A robot's wheel arms hang from brackets under a 4 mm steel floor plate, beside a 30 mm square steel rail that is welded on top of it. In hard braking a pivot pushes up with 740 N, 22 mm outside the rail's side face. As its wheels stand further out, it bends the plate at that face with 45 N m in all; two of these parts at each pivot, 22 mm apart, lead this into the rail. At two of the pivots the plate reaches only 43 mm out from the rail, and a tyre runs 47 mm from it. Four pivots a robot make 4,000 parts a year.

Shared equally, each part of the pair takes half of 45 N m, or 22.5 N m, at the rail's face. A 3 mm plate standing on edge, as high as the rail at 30 mm, has a modulus of 3 x 30² / 6 = 450 mm³. That gives 50 MPa, without counting the floor plate under it. A front pin lies 7 mm ahead of its pair, so there the nearer part may take 45 x 29 / 22 = 59 N m, or about 132 MPa; S235 yields at 235.

I cut it by laser from S235, which welds to plate and rail alike. The foot runs the full 43 mm, so the weld passes over the pivot and on to the edge of the narrow plate. From there the moment only grows toward the rail, so the top slopes up from a toe of 8 mm to full height 8 mm from the rail. The toe leaves no feather edge to burn away in welding, and the corners at both ends of the slope are rounded to 3 mm. It is symmetrical through its thickness and fits either side of the robot.

The model, in OpenSCAD:

```openscad
// Gusset, laid on its side: x runs out from the rail's side face, y up from the top of the floor plate, z through the thickness from its middle.

$fn = 96;

TUBE = 30;
GUSSET_L = 43;
GUSSET_T = 3;
GUSSET_TOE = 8;
TOE_R = 3;

module outline() {
    // The two ends of the slope are rounded; the other three corners stay sharp.
    hull() {
        offset(r = TOE_R) offset(delta = -TOE_R)
            polygon([[0, 0], [GUSSET_L, 0], [GUSSET_L, GUSSET_TOE], [GUSSET_TOE, TUBE], [0, TUBE]]);
        polygon([[0, 0], [GUSSET_L, 0], [0, TUBE]]);
    }
}

module gusset() {
    linear_extrude(height = GUSSET_T, center = true)
        outline();
}

gusset();
```
